Between the two side plates of a small arm's forearm stands a cross plate that holds the wrist servo, whose shaft points forward along the arm.

- Datum: the middle of the servo's case, with x across the forearm's height and y toward the side plates.
- Servo: case 22.8 × 12.2 mm, long side along x, passing through from the front. Its ears rest on the front face, with M2 screws at x = ±13.9. Its lead and a plug of 7.8 × 2.5 mm go through first.
- Side plates: inner faces at y = ±19.7, 3 mm thick. Each has two slots of 4.3 × 3.3 mm at x = ±7.2, and an M3 screw at x = 0 that reaches 5.5 mm past the inner face.
- Load: 0.18 N m about the servo's shaft.
- Pupils must be able to undo every joint. 3,000 are needed each year.

The side plates' slots are made for 3 mm sheet, so this is 3 mm acrylic, laser-cut. It spans the 39.4 mm between them.

On each side two tabs, 4 mm wide and 3 long, take the servo's torque: 180 N mm over 42.4 mm between the side plates' middles is 4.2 N a side. Between the tabs a T-shaped slot, 7 mm deep, receives the M3 screw and holds its nut 2 mm in from the edge. The slot stops 6.4 mm short of the servo's window, so the plate isn't cut through.

The window is 23.2 × 12.6 mm, 0.4 over the case each way, and passes the plug easily. The M2 holes are 2.2 mm. They set the plate's height: at 32.4 mm, a wall of 1.2 mm is left beyond each. The outer corners are rounded to 2 mm.

The part in OpenSCAD (millimetres):

```openscad
// Wrist servo plate.

$fn = 96;

SHEET = 3;  // extruded, within 0.15
LEAD_IN = 0.3;  // chamfer on the tabs' ends
M3_HOLE = 3.2;
M2_HOLE = 2.2;
CORNER_R = 2;
T_SLOT_DEPTH = 7;
NUT_POCKET = [2.6, 5.7];  // holds an ISO 4032 M3 nut by its flats
NUT_SEAT = 2;  // from a plate's edge to the face that its nut bears on
GAP = 39.4;  // between the forearm's side plates
WINDOW = [23.2, 12.6];  // cut-out for the standard 9 g servo case
EAR_PITCH = 27.8;
SHAFT_OFFSET = 5.3;  // from the middle of the case
WRIST_PLATE_H = 32.4;
WRIST_TAB = 4;
WRIST_TAB_AT = 7.2;
eps = 0.01;

// Two tabs, one sheet long, that stand on a plate's edge and point along +x.
module tabs(width, pitch) {
    for (y = [-pitch / 2, pitch / 2])
        translate([0, y])
            polygon([
                [-eps, -width / 2],
                [SHEET - LEAD_IN, -width / 2],
                [SHEET, -width / 2 + LEAD_IN],
                [SHEET, width / 2 - LEAD_IN],
                [SHEET - LEAD_IN, width / 2],
                [-eps, width / 2]
            ]);
}

// Way for an M3 screw, from a plate's edge along +x, crossed by the pocket for its nut.
module t_slot(depth = T_SLOT_DEPTH) {
    translate([-eps, -M3_HOLE / 2])
        square([depth + eps, M3_HOLE]);
    translate([NUT_SEAT, -NUT_POCKET[1] / 2])
        square(NUT_POCKET);
}

// Cut-out and ear holes for a micro servo whose output is at the origin and whose long end is toward -x.
module servo_window() {
    translate([-SHAFT_OFFSET, 0]) {
        square(WINDOW, center = true);
        for (x = [-EAR_PITCH / 2, EAR_PITCH / 2])
            translate([x, 0])
                circle(d = M2_HOLE);
    }
}

// Places its children on both of the plate's tabbed edges, with +x outward.
module at_edges() {
    for (a = [90, 270])
        rotate(a)
            translate([GAP / 2, 0])
                children();
}

linear_extrude(height = SHEET)
    difference() {
        union() {
            offset(r = CORNER_R)
                offset(delta = -CORNER_R)
                    square([WRIST_PLATE_H, GAP], center = true);
            at_edges() tabs(WRIST_TAB, 2 * WRIST_TAB_AT);
        }
        at_edges() rotate(180) t_slot();
        translate([SHAFT_OFFSET, 0]) servo_window();
    }
```
